This plate closes the sloping nose of a towing robot and carries its hinged control lid. Service hands reach in through it.

Measure from the centre line and from the crest, down the 10 degree slope. The body's walls are 503.9 apart inside, and the front wall is 347 down. The corners between them have an inside radius of 117, seen from above. The lid lies on the plate, 464 wide, from 30.5 to 333 down. Nuts stand out under it: 11 mm ones up to x ±201 at 48 down, and 8 mm ones at x ±206, 109 down; ±204, 252 down; and ±132, 297 down. Devices and cables hang between them.

Three friction hinges of 5 N m each have their pins 30 down, at x -183, 0 and 183. Their fixed leaves have M6 holes 18 to either side of those places, 12 down. Two hundred a year.

I start with the opening, because it must pass everything under the lid and still leave the lid a seat. It is 424 mm wide and runs from 40 to 305 down the slope. The nearest nuts clear its edges by about 2 mm. The lid rests on 20 mm of plate at each side and 28 mm at the front. Front corners of 60 mm radius still clear the nuts there.

The plate is S235, 4.8 mm thick, laser-cut flat. That is thin for M6 threads that hold a hinge, so the six holes are 8.7 mm, for self-clinching nuts pressed in from below. Between them and the opening nearly 24 mm of plate remains.

The outer front corners have a radius of 118 mm, since the body's 117 mm corner is stretched slightly along the slope. The outline and the opening are broken by 0.3 mm on both sides, for the hands that reach in.

The model, in build123d:

```python
"""Nose plate."""

import math
from build123d import *

SHEET = 3.04
PLATE_5 = 4.76
CLINCH = {4: (5.4, 7.9, 2), 5: (6.4, 8.7, 2), 6: (8.7, 11, 4)}  # self-clinching nuts: shank, body, height
EDGE_BREAK, BREAK_FROM = 0.3, 60  # on cuts over this length that a hand meets; sheets too large for the tumbler are brushed at the bench before coating
HALF = 255
LENGTH = 1505
NOSE_R = 120
INNER = HALF - SHEET
FIT_UP = 0.05  # the open shell is clamped onto the frame, and the welds bridge gaps of up to 0.5; drawn nearly shut
SLOPE_Y, SLOPE = 1160, 10
FRAME_HALF = INNER - FIT_UP
NOSE_RUN = (LENGTH - SHEET - FIT_UP - SLOPE_Y) / math.cos(math.radians(SLOPE))
NOSE_OPENING = (212, 40, 305, 60)  # half width, from, to, corner radius
HINGE_S = 30
HINGE_XS = (-183, 0, 183)


def holes(points, diameter):
    with Locations(*points):
        Hole(diameter / 2)


def outline(corners):
    """A face through corners (x, y) or (x, y, radius)."""
    with BuildSketch(mode=Mode.PRIVATE) as face:
        with BuildLine():
            Polyline(*[c[:2] for c in corners], close=True)
        make_face()
        for x, y, radius in [c for c in corners if len(c) == 3]:
            fillet(face.vertices().sort_by_distance((x, y, 0))[0], radius)
    found = face.sketch.face()
    return found if found.normal_at().Z > 0 else -found


def plan(half, rear, front, rear_r=0, front_r=0):
    """A face that is symmetric about the centre line."""
    return outline([(x, y, r) if r else (x, y) for x, y, r in ((-half, rear, rear_r), (half, rear, rear_r), (half, front, front_r), (-half, front, front_r))])


def hinge_screws(side):
    """On the slope; side -1 gives those of the fixed leaves."""
    return [(x + s * HINGE_PY / 2, HINGE_S + side * HINGE_PX / 2) for x in HINGE_XS for s in (-1, 1)]


def nose_plate_blank():
    half, start, end, radius = NOSE_OPENING
    with BuildPart() as plate:
        extrude(plan(FRAME_HALF, 0, NOSE_RUN, front_r=NOSE_R - 1.8), PLATE_5)
        extrude(plan(half, start, end, 5, radius), PLATE_5, mode=Mode.SUBTRACT)
        holes(hinge_screws(-1), CLINCH[6][0])
    return plate.part


HINGE_PX = 36  # screw pitch across the pin
HINGE_PY = 36  # screw pitch along the pin
blank = nose_plate_blank()
t = PLATE_5
square = ()

with BuildPart() as piece:
    add(blank)
    sides = [face for face in piece.faces() if face.area > t * sum(e.length for e in face.edges()) / 2]  # a cut face is only t wide
    edges = [e for face in sides for wire in face.wires() if wire.length > BREAK_FROM for e in wire.edges()]
    chamfer([e for e in edges if edges.count(e) == 1 and all(abs(plane.to_local_coords(e @ 0.5).Z) > 0.01 for plane in square)], EDGE_BREAK)

result = piece.part
```
